Four posts hold a drone's electronics shelf above its batteries. Design one; the other three are identical.

Heights count from the post's lower seat, in mm.
- Below it lie a 2 mm tray floor and a 2 mm frame plate, with an M3 screw coming up through both.
- On top lies a 2 mm shelf, held by an M3 screw from above.
- The battery tray's hoops reach 25.4 high, and their wall stands 3.45 from the post's axis.
- The tallest unit on the shelf is 16 high, and the roof's inner face is at 48.2. Over that unit, screw heads hang 1.8 below the roof, down to 46.4.
- Shelf and electronics weigh about 90 g and see 25 g in a hard landing, from any side.
- The shelf comes off for repairs.
- 480 a year are needed.

The post's length is bounded at both ends: over 25.4 mm to clear the tray, and under 46.4 - 18 = 28.4 mm so that the tallest unit stays off the screw heads under the roof. I take 26.5 mm. That leaves 1.1 mm over the hoops and 1.9 mm under the screw heads.

It is a round part with threads, so I turn it from 6 mm bar. At that diameter it clears the tray's wall by 0.45 mm. 6061 machines well, and metal threads bear repeated removal of the shelf.

Each end is tapped M3 for 7 mm, and the post keeps its full diameter over that length, so 1.5 mm of wall stands round the thread. Between the ends it tapers to a 4.6 mm waist. Each post carries about 6 N sideways in a landing; at the waist's lower end, 17 mm below the shelf, that gives 11 MPa. The seats have a 0.3 mm chamfer.

The model, in FreeCAD:

```python
"""Shelf post."""

import FreeCAD as App
import Part
from FreeCAD import Vector

POST_L = 26.5
POST_D = 6
POST_WAIST = 4.6
POST_END = 7

r, waist, step = POST_D / 2, POST_WAIST / 2, (POST_D - POST_WAIST) * 1.5
half = [(0, POST_END + 1.5 + 0.75), (1.25, POST_END + 1.5), (1.25, POST_END), (1.5, POST_END), (1.5, 0), (r - 0.3, 0), (r, 0.3), (r, POST_END), (waist, POST_END + step)]  # M3 in each end
outline = half + [(x, POST_L - z) for x, z in reversed(half)]
profile = Part.Face(Part.makePolygon([Vector(x, 0, z) for x, z in outline + outline[:1]]))
post = profile.revolve(Vector(0, 0, 0), Vector(0, 0, 1), 360)

result = post
Part.show(result)
```
